- Seals the hatch of a battery-powered washing robot against jets of water (IP65). The lid is opened often.
- Datum: middle of the deck; y aft, heights above the glass.
- Below it: an upright rim 3 thick, with its top at 127.5. Outer faces: x ±176, y -322 and 274; outside corner radius 9.
- Above it: the lid's flat underside at 133, which carries it. The lid's skirt has its inner faces at x ±185, y -332 and 288. A plate under the lid begins at y -305.
- The lid may sit a few millimetres off centre.
- One quarter-turn latch and two hinges must be able to close it.
- 300 a year.

The latch can give only a modest force over nearly 1.9 m of seal, so the material has to be soft: closed-cell foam, which also takes up no water. It is cut in one piece on a steel-rule die, a cheap tool, and has no joint to leak. It is glued to the lid.

The gap between lid and rim is 133 - 127.5 = 5.5 mm. Foam 8 thick is squeezed by 2.5, or 31%, which leaves some reserve for a lid or rim that isn't flat.

The strip is 14 wide and centred on the rim's 3 mm edge, so 5.5 mm remain on each side for a lid that sits off centre. Its outside lies at x ±181.5, 3.5 inside the skirt, and its front inner edge at y -313.5 clears the plate. The corners follow the rim, with a radius of 15.5 outside and 1.5 inside.

CAD program (build123d, mm):

```python
"""Lid gasket, drawn unsqueezed; z = 0 is its underside, 125 above the glass, and its top is glued to the lid."""

from build123d import *

WALL = 3
COAMING_X = 176
COAMING_Y = (-322, 274)
COAMING_R = 6
GASKET_T, GASKET_W = 8, 14  # the coaming squeezes it to 5.5


def box(xs, ys, r=0, plane=Plane.XY):
    """A rectangle between two pairs of coordinates."""
    with BuildSketch(plane) as sketch:
        with Locations((sum(xs) / 2, sum(ys) / 2)):
            Rectangle(abs(xs[1] - xs[0]), abs(ys[1] - ys[0]))
        if r:
            fillet(sketch.vertices(), r)
    return sketch.sketch


with BuildPart() as gasket:
    with BuildSketch():
        for grow, mode in ((GASKET_W / 2, Mode.ADD), (-GASKET_W / 2, Mode.SUBTRACT)):
            a = grow - WALL / 2
            add(box((-COAMING_X - a, COAMING_X + a), (COAMING_Y[0] - a, COAMING_Y[1] + a), COAMING_R + WALL + a + 1), mode=mode)
    extrude(amount=GASKET_T)

result = gasket.part
```
